This part is the socket of a brass-bodied vacuum sensor and also the lid over its circuit. Heights count from the brass step it stands on.

- Body: cup bore 21.8. A 0.8 brass lip is rolled over the part with 5 kN, its underside 6.0 up, narrowing to 18.2 across. Stakes in the lip must stop rotation.
- Cell: 18 across, its back level with the step; the part backs its rim, and the step is 18.8 across inside.
- Circuit: 15 across, with wiring up to 5 high.
- Three flat terminals, 1.5 x 0.8 blades, tips at 16.0, at (±2.7, 1.4) and (0, -1.4).
- Plug, sealed round three-way, 150 series (pocket, key and blade places are assumed, to be checked against the plug before the mould is cut): mouth at 24.8, seal bore 13.9 down to 17.0, a pocket for its nose 12.9 across and 7.8 over two flats, down to 7.7, latch edge at 15.5. A reversed plug must not touch the blades.
- 110 N pull on the plug; 200 N from a hand against the socket's side, 20.2 up, square to the neck's flats; -20 to 80 °C; 20,000 a year.

PBT with 30% glass is stiff enough for the rolled joint and is moulded directly round the terminals. The flat foot meets the step over 72 mm², so 5 kN gives 69 MPa against 78 allowed. Its inner edge backs the cell.

The flange is 21.5 across, with a shoulder curved like the lip. Its ten notches run along the mould's opening direction, so the two halves release them. One slide forms the socket and another the hollow base, with 0.7 degrees of draft.

The pocket has flat sides 7.8 apart. Flats 10.8 apart on the neck keep the wall there at 1.5; a round neck would be 4.4 thick. The latch ramp rises at 24 degrees and lies on the parting line. A key up to 17.0 stops a reversed plug 1 mm above the blades. A 0.4 flat on the flange keeps the gate's vestige off the cup.

CAD program (FreeCAD, mm):

```python
"""Connector. Heights here count from 5.7 below the brass step, which lies at STEP_Z."""

import math

import FreeCAD as App
import Part
from FreeCAD import Vector

CUP_D, CUP_H, LIP_R = 23.4, 12.5, 2.6
LIP_T = 0.8
STAKE_PAIRS = 5
STAKE_PITCH = 3
STAKE_W = 1.5
STAKE_DEPTH = 0.2
STEP_Z = 5.7  # the connector stands on this step, so the crimp's force passes by the cell
CUP_BORE = CUP_D - 2 * LIP_T
LIP_BORE = CUP_D - 2 * LIP_R
LIP_Z = CUP_H - LIP_R
MOUTH_Z, SHROUD_D, SHROUD_BORE = 30.5, 16.6, 13.9
NOSE_D, NOSE_L, NOSE_R = 15.7, 2.6, 0.3
NECK_AF, NECK_TOP, NECK_R, SHROUD_R, DECK_Z = 10.8, 21.1, 1.8, 1, 13
RAMP_W, PAD_H, RAMP_FOOT, RAMP_TOP, CATCH_Z, RAMP_R = 2.7, 0.3, 25.2, 22, 21.2, 0.3
RAMP_H = 1.7  # gives the latch a lead-in of 24 degrees
SHROUD_DEPTH, POCKET_D, POCKET_AF, POCKET_R, FLOOR_Z = 7.8, 12.9, 7.8, 0.8, 13.4  # take the plug's seal and nose
KEY_W, KEY_H, KEY_L = 1.4, 1.3, 2.75  # at its foot; it stops a reversed plug 1 above the blades
FLANGE_D, DECK_D = CUP_BORE - 0.3, LIP_BORE - 0.8
SKIRT_BORE, SKIRT_H, CEILING_D, CEILING_Z = 16, 4.3, 13.2, 11.4  # room for the circuit
SKIRT_CHAMFER = 0.2  # leads over the board and into the cup
LEAD_IN_D, LEAD_IN_ANGLE = 10.4, 30
GATE_FLAT = FLANGE_D / 2 - 0.4  # keeps the gate's vestige off the cup
DRAFT, ROOT_R = 0.7, 0.3
BLADE_W, BLADE_T, BLADE_L, TIP_W, TIP_L = 1.5, 0.8, 8.3, 0.8, 1.2  # 150 series blade
TIP_T, BEVEL_ANGLE = 0.3, 15  # opens the plug's contact
WING_W, WING_H, WING_Z, PUNCH_R = 4.2, 0.8, -0.25, 0.25  # anchor in the socket's floor
TAIL_W, EYE_D, EYE_DROP = 2.4, 0.8, 0.9  # solder eye under the ceiling
BLADE_X, BLADE_Y = 2.7, 1.4
TERMINALS = [(BLADE_X, BLADE_Y), (0, -BLADE_Y), (-BLADE_X, BLADE_Y)]  # supply, output, common
FLOOR_T = FLOOR_Z - CEILING_Z
TERMINAL_PLACES = [Vector(x, y, FLOOR_Z - FLOOR_T / 2) for x, y in TERMINALS]
EYE_AT = -FLOOR_T / 2 - EYE_DROP
TAIL_END, TIP_END = EYE_AT - TAIL_W / 2, FLOOR_T / 2 + BLADE_L
TERMINAL_SIDE = [(TAIL_W / 2, TAIL_END), (TAIL_W / 2, WING_Z), (WING_W / 2, WING_Z), (WING_W / 2, WING_Z + WING_H),
                 (BLADE_W / 2, WING_Z + WING_H), (BLADE_W / 2, TIP_END - TIP_L), (TIP_W / 2, TIP_END)]
TERMINAL_OUTLINE = TERMINAL_SIDE + [(-x, z) for x, z in reversed(TERMINAL_SIDE)]


def rounded(points, radii):
    """A polygon's face, with a radius for each corner (0 keeps it sharp)."""
    corners = []
    for i, (p, radius) in enumerate(zip(points, radii)):
        a = (points[i - 1] - p).normalize()
        b = (points[(i + 1) % len(points)] - p).normalize()
        half = a.getAngle(b) / 2
        reach = radius / math.tan(half)
        middle = p + (a + b).normalize() * (radius / math.sin(half) - radius)
        corners.append((p + a * reach, middle, p + b * reach))
    edges = []
    for i, (start, middle, end) in enumerate(corners):
        edges.append(Part.makeLine(corners[i - 1][2], start))
        if radii[i]:
            edges.append(Part.Arc(start, middle, end).toShape())
    return Part.Face(Part.Wire(edges))


def rim(part, diameter, z):
    """The round edges of one diameter at one height."""
    return [e for e in part.Edges if isinstance(e.Curve, Part.Circle)
            and abs(2 * e.Curve.Radius - diameter) < 0.01 and abs(e.Curve.Center.z - z) < 0.01]


def lip(staked=False):
    """The rolled lip, or only its staked strips."""
    centre = Vector(LIP_BORE / 2, 0, LIP_Z)
    out, slant, up = Vector(1, 0, 0), Vector(1, 0, 1).normalize(), Vector(0, 0, 1)
    inner = LIP_R - LIP_T
    section = Part.Wire([
        Part.Arc(centre + out * LIP_R, centre + slant * LIP_R, centre + up * LIP_R).toShape(),
        Part.makeLine(centre + up * LIP_R, centre + up * inner),
        Part.Arc(centre + up * inner, centre + slant * inner, centre + out * inner).toShape(),
        Part.makeLine(centre + out * inner, centre + out * LIP_R),
    ])
    rolled = Part.Face(section).revolve(Vector(0, 0, 0), Vector(0, 0, 1), 360)
    if staked:
        strips = [Part.makeBox(STAKE_W, 2 * CUP_D, 2 * CUP_H,
                               Vector((i - (STAKE_PAIRS - 1) / 2) * STAKE_PITCH - STAKE_W / 2, -CUP_D, 0))
                  for i in range(STAKE_PAIRS)]
        rolled = rolled.common(Part.makeCompound(strips))
    return rolled


def make_terminal():
    outline = [Vector(x, -BLADE_T / 2, z) for x, z in TERMINAL_OUTLINE]
    terminal = rounded(outline, [PUNCH_R] * len(outline)).extrude(Vector(0, BLADE_T, 0))
    eye = Part.makeCylinder(EYE_D / 2, BLADE_T, Vector(0, -BLADE_T / 2, EYE_AT), Vector(0, 1, 0))
    # The tip's bevels are ground, as the die can't coin an edge
    run = (BLADE_T - TIP_T) / 2 / math.tan(math.radians(BEVEL_ANGLE))
    corners = [Vector(-BLADE_W, TIP_T / 2, TIP_END), Vector(-BLADE_W, BLADE_T / 2, TIP_END - run),
               Vector(-BLADE_W, BLADE_T / 2, TIP_END)]
    bevel = Part.Face(Part.makePolygon(corners + corners[:1])).extrude(Vector(2 * BLADE_W, 0, 0))
    return terminal.cut(eye).cut(bevel).cut(bevel.mirror(Vector(0, 0, 0), Vector(0, 1, 0)))


def pocket_outline(inset, z):
    """The pocket's outline at one height, drawn in by an inset."""
    bore, corner = POCKET_D / 2 - inset, POCKET_R - inset
    # Centre of the corner's arc
    y = POCKET_AF / 2 - POCKET_R
    x = math.sqrt((POCKET_D / 2 - POCKET_R) ** 2 - y ** 2)
    angle = math.atan2(y, x)
    middle = (angle + math.pi / 2) / 2
    join_x, join_y = bore * math.cos(angle), bore * math.sin(angle)
    mid_x, mid_y = x + corner * math.cos(middle), y + corner * math.sin(middle)
    flat = y + corner
    edges = []
    for s in (1, -1):
        edges += [
            Part.Arc(Vector(s * join_x, -s * join_y, z), Vector(s * bore, 0, z),
                     Vector(s * join_x, s * join_y, z)).toShape(),
            Part.Arc(Vector(s * join_x, s * join_y, z), Vector(s * mid_x, s * mid_y, z),
                     Vector(s * x, s * flat, z)).toShape(),
            Part.makeLine(Vector(s * x, s * flat, z), Vector(-s * x, s * flat, z)),
            Part.Arc(Vector(-s * x, s * flat, z), Vector(-s * mid_x, s * mid_y, z),
                     Vector(-s * join_x, s * join_y, z)).toShape(),
        ]
    return Part.Wire(edges)


def key_outline(inset, z):
    """The key's outline at one height, drawn in by an inset."""
    end_r = KEY_W / 2 - inset
    near = POCKET_AF / 2 - KEY_H + KEY_W / 2
    far = near + KEY_L - KEY_W
    return Part.Wire([
        Part.makeLine(Vector(end_r, near, z), Vector(end_r, far, z)),
        Part.Arc(Vector(end_r, far, z), Vector(0, far + end_r, z), Vector(-end_r, far, z)).toShape(),
        Part.makeLine(Vector(-end_r, far, z), Vector(-end_r, near, z)),
        Part.Arc(Vector(-end_r, near, z), Vector(0, near - end_r, z), Vector(end_r, near, z)).toShape(),
    ])


shoulder, r, seal_floor, lean = CUP_H - LIP_T, SHROUD_D / 2, MOUTH_Z - SHROUD_DEPTH, math.tan(math.radians(DRAFT))
seal_d, skirt_d = SHROUD_BORE - 2 * SHROUD_DEPTH * lean, SKIRT_BORE - 2 * SKIRT_H * lean

# Hollow base, neck and shroud
profile = [(SKIRT_BORE / 2, STEP_Z), (FLANGE_D / 2, STEP_Z), (FLANGE_D / 2, shoulder), (DECK_D / 2, shoulder),
           (DECK_D / 2, DECK_Z), (r, DECK_Z), (r, MOUTH_Z - NOSE_L), (NOSE_D / 2, MOUTH_Z), (SHROUD_BORE / 2, MOUTH_Z),
           (seal_d / 2, seal_floor), (0, seal_floor), (0, CEILING_Z), (CEILING_D / 2, CEILING_Z),
           (skirt_d / 2, STEP_Z + SKIRT_H)]
points = [Vector(x, 0, z) for x, z in profile]
connector = Part.Face(Part.makePolygon(points + points[:1])).revolve(Vector(0, 0, 0), Vector(0, 0, 1), 360)

# The shoulder has the lip's own curve, and notches for the stakes
connector = connector.cut(lip())
connector = connector.cut(lip(staked=True).translated(Vector(0, 0, -STAKE_DEPTH)))
connector = connector.makeFillet(NOSE_R, [e for e in connector.Edges if e.CenterOfMass.z > MOUTH_Z - 0.01])
connector = connector.makeChamfer(SKIRT_CHAMFER, [e for e in connector.Edges if e.CenterOfMass.z < STEP_Z + 0.01])
connector = connector.makeFillet(ROOT_R, rim(connector, seal_d, seal_floor))
connector = connector.makeFillet(
    POCKET_R, rim(connector, CEILING_D, CEILING_Z) + rim(connector, skirt_d, STEP_Z + SKIRT_H))
connector = connector.cut(Part.makeBox(LIP_R, CUP_D, CUP_H, Vector(GATE_FLAT, -CUP_D / 2, 0)))

# Flats of the neck
out = r + ROOT_R / 2
waist = rounded([Vector(-SHROUD_D, y, z) for y, z in [
    (NECK_AF / 2, DECK_Z), (SHROUD_D, DECK_Z), (out, MOUTH_Z), (out, NECK_TOP), (NECK_AF / 2, NECK_TOP)]],
    [ROOT_R, 0, 0, SHROUD_R, NECK_R]).extrude(Vector(2 * SHROUD_D, 0, 0))
connector = connector.cut(waist).cut(waist.mirror(Vector(0, 0, 0), Vector(0, 1, 0))).removeSplitter()

# Ramp for the plug's latch
ramp = rounded([Vector(x, -RAMP_W / 2, z) for x, z in [
    (NOSE_D / 2, CATCH_Z), (r + RAMP_H, CATCH_Z), (r + RAMP_H, RAMP_TOP), (r + PAD_H, RAMP_FOOT),
    (r + PAD_H, MOUTH_Z - NOSE_L - PAD_H), (NOSE_D / 2, MOUTH_Z - NOSE_L)]],
    [0, RAMP_R, RAMP_R, 0, 0, 0]).extrude(Vector(0, RAMP_W, 0))
connector = connector.fuse(ramp).removeSplitter()

# Pocket round the blades, its lead-in, and the key at the pocket's full height
inset = (seal_floor - FLOOR_Z) * lean
pocket = Part.makeLoft([pocket_outline(inset, FLOOR_Z), pocket_outline(0, seal_floor)], True, True)
connector = connector.cut(pocket)
lead_in_h = LEAD_IN_D / 2 * math.tan(math.radians(LEAD_IN_ANGLE))
connector = connector.cut(Part.makeCone(0, LEAD_IN_D / 2, lead_in_h, Vector(0, 0, seal_floor - lead_in_h)))
key = Part.makeLoft([key_outline(0, FLOOR_Z), key_outline(inset, seal_floor)], True, True)
connector = connector.fuse(key).removeSplitter()
connector = connector.makeFillet(
    ROOT_R, [e for e in connector.Edges if all(abs(v.Z - FLOOR_Z) < 0.01 for v in e.Vertexes)])

terminal = make_terminal()
for place in TERMINAL_PLACES:
    connector = connector.cut(terminal.translated(place))

result = connector
Part.show(result)
```
